This shell holds the back of the upper thigh in a powered knee brace. It hangs on a metal bow behind the leg, and one design must serve left and right legs.

Datum: midway between two M3 screws on the bow's flat seat, x forward, y up, z sideways.

- Screws: at z ±10, from behind, reaching 5 mm into your part. The seat is 11 mm high.
- Thigh: 160 mm wide, its back at about x 17. A 4 mm foam pad lies between.
- Cord stud: on the outer side at x 116, y 25, clamped through the wall round a 9 mm spigot.
- A 45 mm strap is sewn inside the other side at x 107, y 17.

At peak the thigh presses back with 300 N. The wearer opens the shell to step in. Sweat and rain reach it. Quantity: 4,000 a year.

Stepping in asks for a shell that springs open; 300 N at the seat asks for a stiff root. A 1.15 mm wall in glass-filled polypropylene gives the first, but alone it would miss the second: the ribs stiffen only the 28 mm that stand on the seat. With the load spread over the thigh's 160 mm, 124 N lies beyond each end of them, 33 mm out on average, and bends the wall there with 4.1 N m. Taken as flat and 90 mm high, a 1.15 mm wall would see 206 MPa, and the material breaks at about 80. Its shallow curve helps, but the load must gather into ribs only 11 mm high. So the back is 3 mm thick to 50 mm either side of the middle, thickened on the outside, and tapers to 1.15 mm at x 73, where the flat sides begin. The same sum then gives 30 MPa, which leaves more than a factor of two for that gathering, and the sides stay thin enough to spring. The mould is fed at the back, so the thick part still packs when the sides have set.

The shell is a U, about 90 mm high at the back and 53 mm at its front edges, which reach x 133 to carry stud and strap. Inside it is 172 mm wide, or 163 mm between the pads.

Its back lies about 9.5 mm ahead of the seat. Two 8 mm bosses bridge that gap and take brass M3 inserts, 5 mm long. A frame of 1 mm ribs, 28 × 11 mm, stands on the seat with them, so the shell can't rock.

The sides open by 1° each, so the shell leaves a mould that opens fore and aft. The stud holes, 9.1 mm, lie across that direction and are drilled. Both sides get one, so the same shell fits either leg.

The model, in build123d:

```python
"""Thigh shell. The brief's datum lies at x -112.85, y 226, z 0 here; the axes run the same way."""

import math
from bisect import bisect
from build123d import *

THIGH_STUD = (3, 251)
BOW_X, BOW_CORNERS, BOW_TIPS, SHELL_DRAFT = (102, -118), (64, 20), (-106, -115), 1  # the front and the rear run: outer face, its corner, z of its tip
SEAT_DEPTH = 5
CUFF_WALL = 1.15
BACK_T, BACK_FULL = 3, 0.615  # the back's thickness, and the fuller curve that keeps it to 50 mm either side of the middle
THIGH_SHELL = dict(wall=CUFF_WALL, half=87, splay=SHELL_DRAFT, full=0.6, rows=[(172, -111, -40), (190, -104, -40), (212, -101, -40), (243, -103, -40), (265, -107, -40), (282, -114, -40), (298, -124, -40)],
                   outline=[(-135, 187, 0), (-64, 190, 30), (-10, 216, 30), (20, 217, 12), (20, 270, 12), (-64, 272, 40), (-90, 279, 30), (-135, 280, 0)],
                   pad=[(-135, 195, 0), (-26, 216, 10), (-26, 264, 10), (-135, 270, 0)])
THIGH_SHELL_Z = -12
BOSS_SPAN = 10
BOSS_D = 8
INSERT = (4, 5)
THIGH_BOSS_Y = 226
SADDLE = (11, 1)  # height and thickness of the ribs between shell and bow
STUD_PLATE = (24, 9, 1.5)
ADD, CUT, ASIDE = Mode.ADD, Mode.SUBTRACT, Mode.PRIVATE


def polar(r, angle):
    return (r * math.cos(math.radians(angle)), r * math.sin(math.radians(angle)))


def tan(angle):
    return math.tan(math.radians(angle))


def row_at(rows, x):
    """The row at x, on curves that pass through the given rows and never overshoot them."""
    steps = [b[0] - a[0] for a, b in zip(rows, rows[1:])]
    rates = [[(v - u) / h for u, v in zip(a, b)] for a, b, h in zip(rows, rows[1:], steps)]
    slopes = [rates[0], *([2 * p * q / (p + q) if p * q > 0 else 0 for p, q in zip(a, b)] for a, b in zip(rates, rates[1:])), rates[-1]]
    k = min(max(bisect([r[0] for r in rows], x) - 1, 0), len(steps) - 1)
    t, h = (x - rows[k][0]) / steps[k], steps[k]
    return [(1 + 2 * t) * (1 - t) ** 2 * a + t * (1 - t) ** 2 * h * p + t * t * (3 - 2 * t) * b + t * t * (t - 1) * h * q
            for a, b, p, q in zip(rows[k], rows[k + 1], slopes[k], slopes[k + 1])]


def spaced(a, b, count):
    return [a + (b - a) * k / (count - 1) for k in range(count)]


def outline(points):
    """A face through (x, y) or (x, y, corner radius)."""
    face = Face(Wire.make_polygon([p[:2] for p in points]))
    for x, y, r in (p for p in points if len(p) > 2 and p[2]):
        face = face.fillet_2d(r, [face.vertices().sort_by_distance((x, y, 0))[0]])
    return face


def turn(profile, mode=ADD):
    """Revolves (radius, z[, corner radius]) about Z."""
    return revolve(Plane.XZ * outline(profile), Axis.Z, mode=mode)


def cone(at, r0, r1, z0, z1):
    return Solid.make_cone(r0, r1, abs(z1 - z0), Plane((*at, z0), x_dir=(1, 0, 0), z_dir=(0, 0, z1 - z0)))


def drawn_in(points, by):
    """A polygon whose sides have all moved inward by so much."""
    points, moved = [Vector(*p) for p in points], []
    hand = math.copysign(1, sum(a.cross(b).Z for a, b in zip(points, points[1:] + points[:1])))
    for a, b, c in zip(points[-1:] + points, points, points[1:] + points[:1]):
        n, m = (Vector(0, 0, hand).cross(v).normalized() for v in (b - a, c - b))
        moved.append(b + (n + m) * (by / (1 + n.dot(m))))
    return moved


def drafted(points, z0, z1, draft):
    """A polygon's prism from z0 to z1 whose sides lean in by the draft (out, if it is negative)."""
    low, high = ([p + Vector(0, 0, z) for p in drawn_in(points, abs(z - z0) * tan(draft))] for z in (z0, z1))
    walls = [(low[k - 1], low[k], high[k], high[k - 1]) for k in range(len(low))]
    return Solid(Shell([Face(Wire.make_polygon(ring)) for ring in (low, high, *walls)]))


def corners(x0, x1, y0, y1):
    return [(x0, y0), (x1, y0), (x1, y1), (x0, y1)]


def stations(course, t):
    """For each run of a course: where its flat starts along the strip, and the plane of the strip's underside there. Bends fold toward +Z."""
    at, u, found = Location(), 0, []
    for length, angle, radius in course:
        found.append((u, at))
        at = at * Pos(length, 0, 0) * swing(angle, radius, t)
        u += length + math.radians(abs(angle)) * (radius + t / 2)
    return found + [(u, at)]


def swing(angle, radius, t):
    centre = radius + t if angle > 0 else -radius
    return Pos(0, 0, centre) * Rot(0, -angle, 0) * Pos(0, 0, -centre)


BOW_COURSE = [(-BOW_TIPS[0] - BOW_CORNERS[0], 90, BOW_CORNERS[0]), (BOW_X[0] - BOW_X[1] - sum(BOW_CORNERS), 90 - SHELL_DRAFT, BOW_CORNERS[1]), (-BOW_TIPS[1] - BOW_CORNERS[1], 0, 0)]
BOW_STATIONS = stations(BOW_COURSE, 0)
BOW_AT = Pos(BOW_X[0], 0, BOW_TIPS[0]) * Rot(0, -90, 0)
THIGH_SHELL_AT = Pos(0, 0, THIGH_SHELL_Z) * Rot(0, SHELL_DRAFT, 0) * Pos(0, 0, -THIGH_SHELL["half"])
REAR_X = (THIGH_SHELL_AT.inverse() * BOW_AT * BOW_STATIONS[2][1] * Pos(0, 0, SEAT_DEPTH)).position.X


def wall_at(shell, x, way, inset=0):
    """The plane of a shell's side wall at x: X along it toward the opening, Z outward."""
    z = shell["half"] + x * tan(shell["splay"])
    along, out = polar(1, shell["splay"]), polar(1, shell["splay"] + 90)
    return Location(Plane((x, 0, way * z), x_dir=(along[0], 0, way * along[1]), z_dir=(out[0], 0, way * out[1]))) * Pos(0, 0, -inset)


def shell_body(shell, inset):
    """All that a shell's outer face encloses, or its inner one."""
    rows, mouth, sections = shell["rows"], max(p[0] for p in shell.get("inner", shell["outline"])) + 20 + inset, []
    for y in spaced(rows[0][0], rows[-1][0], 12):
        _, crown, start = row_at(rows, y)
        crown += inset * math.hypot(1, row_at(rows, y + 0.5)[1] - row_at(rows, y - 0.5)[1])
        side = lambda x: Vector(x, y, shell["half"] + x * tan(shell["splay"]) - inset * math.hypot(1, tan(shell["splay"])))
        tip, knee, bend = Vector(crown, y, 0), side(crown), side(start)
        net = [side(mouth), bend, bend + (knee - bend) * shell["full"], tip + (knee - tip) * shell["full"], tip]
        twin = [Vector(v.X, v.Y, -v.Z) for v in net]
        sections.append(Wire([Edge.make_line(*net[:2]), Edge.make_bezier(*net[1:]), Edge.make_bezier(*twin[:0:-1]), Edge.make_line(twin[1], twin[0]), Edge.make_line(twin[0], net[0])]))
    return Solid.make_loft(sections)


def shell_prism(points, inner=None):
    """What a shell's edges enclose; its inner wall may have an outline of its own."""
    if inner:
        return Solid.extrude(Pos(0, 0, 3) * outline(points), (0, 0, 150)).fuse(Solid.extrude(Pos(0, 0, 3) * outline(inner), (0, 0, -150))).solid()
    return Solid.extrude(Pos(0, 0, -150) * outline(points), (0, 0, 300))


def shell_bosses(face_x, y):
    """The two bosses and the frame of ribs that stand on the bow, so that the shell can't rock; and the holes for the inserts."""
    at, (high, t) = [Pos(face_x, y, z) * Rot(0, 90, 0) for z in (BOSS_SPAN, -BOSS_SPAN)], SADDLE
    ribs = [corners(-BOSS_SPAN - 4, BOSS_SPAN + 4, v - t / 2, v + t / 2) for v in ((high - t) / 2, (t - high) / 2)] + [corners(x - t / 2, x + t / 2, t / 2 - high / 2, high / 2 - t / 2) for x in (BOSS_SPAN, -BOSS_SPAN)]
    return ([a * cone((0, 0), BOSS_D / 2, BOSS_D / 2 + 0.3, 0, 20) for a in at] + [Pos(face_x, y, 0) * Rot(0, 90, 0) * drafted(rib, 0, 20, -0.6) for rib in ribs],
            [a * turn([(0, 0), (INSERT[0] / 2, 0), (INSERT[0] / 2, INSERT[1]), (INSERT[0] / 2 + 0.25, 22), (0, 22)], ASIDE).solid() for a in at])


def both_walls(shell, x, y):
    return [Pos(0, y, 0) * wall_at(shell, x, way) for way in (1, -1)]


def along_wall(x):
    return x * math.cos(math.radians(SHELL_DRAFT))


THIGH_BOSSES = (REAR_X, THIGH_BOSS_Y)
THIGH_HOLES = [(at, STUD_PLATE[1] + 0.1) for at in both_walls(THIGH_SHELL, along_wall(THIGH_STUD[0]), THIGH_STUD[1])]
shell = THIGH_SHELL
# The outer face: its back stands further out, and its sides stay where they are
outside = dict(shell, full=BACK_FULL, rows=[(y, crown - (BACK_T - CUFF_WALL), start) for y, crown, start in shell["rows"]])
bosses = shell_bosses(*THIGH_BOSSES)
holes = THIGH_HOLES

with BuildPart() as p:
    add([shell_body(outside, 0) & shell_prism(shell["outline"], shell.get("inner")), *bosses[0]])
    add([shell_body(shell, shell["wall"]), *bosses[1]], mode=CUT)
    for at, d in holes:
        add(Solid.make_cylinder(d / 2, shell["wall"] + 2, Plane(at).offset(-shell["wall"] - 1)), mode=CUT)

result = p.part
```
